- The only passage between a piston's combustion chamber and the cylinder in front of it. Gas enters through it, and the burning charge leaves through it.
- If the piston fires without load, the throat must limit the shot to about 220 J.
- Datum: a shoulder in the steel piece that holds it; forward is plus, in mm.
- Bores: 12 across behind the shoulder, 7 long; 9.8 across from 0 to 4.75, with a 0.3 x 45° lead-in at the shoulder, then narrowing to 8.8 at the holder's face, at 6.
- An O-ring 6 x 1.5 lies between 4.75 and 6. The nozzle forms its inner wall and must keep it in.
- A 4.5 mm flame port lies opposite, on the axis.
- 27 MPa from the chamber side, with hot gas for about 0.01 s a shot.
- 50 a year.

The high pressure comes from the chamber, so I fit the nozzle from that side and let the gas hold it. An 11.9 mm flange, 2 mm thick, rests on the shoulder. The gas pushes with about 2.9 kN, or about 150 MPa on the flange's narrow seat. The neck, 9.83 mm in a 9.8 mm bore, is a press fit that only keeps it in place between shots.

The throat is 2.5 mm across and 2.75 mm long. That it holds an unloaded shot to 220 J is an estimate, to be tested. A 60° cone leads the gas in from 8.5 mm.

At the front, the neck drops to 5.7 mm and widens again to 6.3 mm. With the holder's narrowing bore, this undercut leaves the 1.5 mm cord a mouth of only 1.25 mm, which keeps the O-ring in. The tip ends 0.05 mm below the holder's face, so it never takes the blow when the piston comes home.

Hot gas wears a throat, so it is turned from 42CrMo4, and nickel-plated.

The model, in CadQuery:

```python
"""Nozzle. It is pressed in from the chamber's side, and the gas holds it on its flange.
z points forward from the flange's rear face, which lies 2 mm behind the holder's shoulder."""

from math import radians, tan
import cadquery as cq

TIGHT = 0.01                   # a step of fit; the neck's press fit takes three

X_LATCH = 6
X_NOZZLE = -2
X_NOZZLE_SEAT = 0
THROAT = 2.5
NOZZLE_MOUTH = 8.5
DOVETAIL_FLOOR = (5.7, 9.8)
DOVETAIL_FACE = (6.3, 8.8)
X_DOVETAIL = X_LATCH - 1.25
NOZZLE_FLANGE = 12

flange_r = (NOZZLE_FLANGE - 0.1) / 2
neck_r = (DOVETAIL_FLOOR[1] + 3 * TIGHT) / 2
seat = X_NOZZLE_SEAT - X_NOZZLE
neck_end = X_DOVETAIL - X_NOZZLE
front = X_LATCH - 0.05 - X_NOZZLE
throat_start = (NOZZLE_MOUTH - THROAT) / 2 / tan(radians(30))
chamfer = 0.2

nozzle = (
    cq.Workplane("XZ")
    .moveTo(NOZZLE_MOUTH / 2, 0)
    .lineTo(flange_r - chamfer, 0)
    .lineTo(flange_r, chamfer)
    .lineTo(flange_r, seat - chamfer)
    .lineTo(flange_r - chamfer, seat)
    .lineTo(neck_r, seat)
    .lineTo(neck_r, neck_end - chamfer)
    .lineTo(neck_r - chamfer, neck_end)
    .lineTo(DOVETAIL_FLOOR[0] / 2, neck_end)
    .lineTo(DOVETAIL_FACE[0] / 2, front)
    .lineTo(THROAT / 2, front)
    .lineTo(THROAT / 2, throat_start)
    .close()
    .revolve(360, (0, 0), (0, 1))
)

result = nozzle
```
